At each corner of a machine's cover frame, a short member ties the roof's cross tube to the top of a door post and holds the top of a sheet-steel corner cover.

- The cross tube is 40 mm high. Its front face is the datum, and its top is level with the underside of the cover.
- The door post is 40 x 40 mm. It ends 40 mm below that level, and its centre is 320 mm forward of the datum.
- The cover lies on top and takes M5 screws 50 and 210 mm forward of the datum.
- A person may lean on the cover with 500 N.
- It must not stick out past the post's front face, 340 mm forward, where the cover bends down.
- 1,200 a year, indoors, painted with the frame.

The gap above the post is 40 mm and the post is 40 mm wide, so 40 x 40 x 5 mm box tube fits flush on every side. It is S235, sawn to 340 mm: one end butts on the cross tube, the other ends level with the post's front. Both joints are welded.

Taken as a simple beam over 320 mm, it carries 500 N with a moment of 40 Nm. With the tube's corners rounded to 10 mm outside and 5 mm inside, the section modulus is 6,130 mm³, so the stress is 6.5 MPa. A thinner wall would carry that too, but the 5 mm wall also holds the cover's M5 screws in six turns of thread. Two holes in the top wall are therefore the only machining.

The front end stays open, since the corner cover hides it.

CAD program (CadQuery, mm):

```python
"""Roof arm. The cross tube's front face, the datum, lies at y = -430; forward is -y, and z = 0 is the arm's mid-height."""

import cadquery as cq

LIGHT = (40, 40, 5)
JAMB_Y = 750
HINGE_Y = 430
PILLAR_TOP_Y = (480, 640)


def box_tube(section, ends):
    w, h, wall = section
    length = ends[1] - ends[0]
    plane = cq.Workplane("XZ", origin=(0, ends[1], 0))
    outside = plane.rect(w, h).extrude(length).edges("|Y").fillet(2 * wall)
    inside = plane.rect(w - 2 * wall, h - 2 * wall).extrude(length).edges("|Y").fillet(wall)
    return outside.cut(inside)


tube = box_tube(LIGHT, (-JAMB_Y - LIGHT[1] / 2, -HINGE_Y))
holes = (
    cq.Workplane("XY")
    .pushPoints([(0, -y) for y in PILLAR_TOP_Y])
    .circle(5 / 2)
    .extrude(LIGHT[1])
)

result = tube.cut(holes)
```
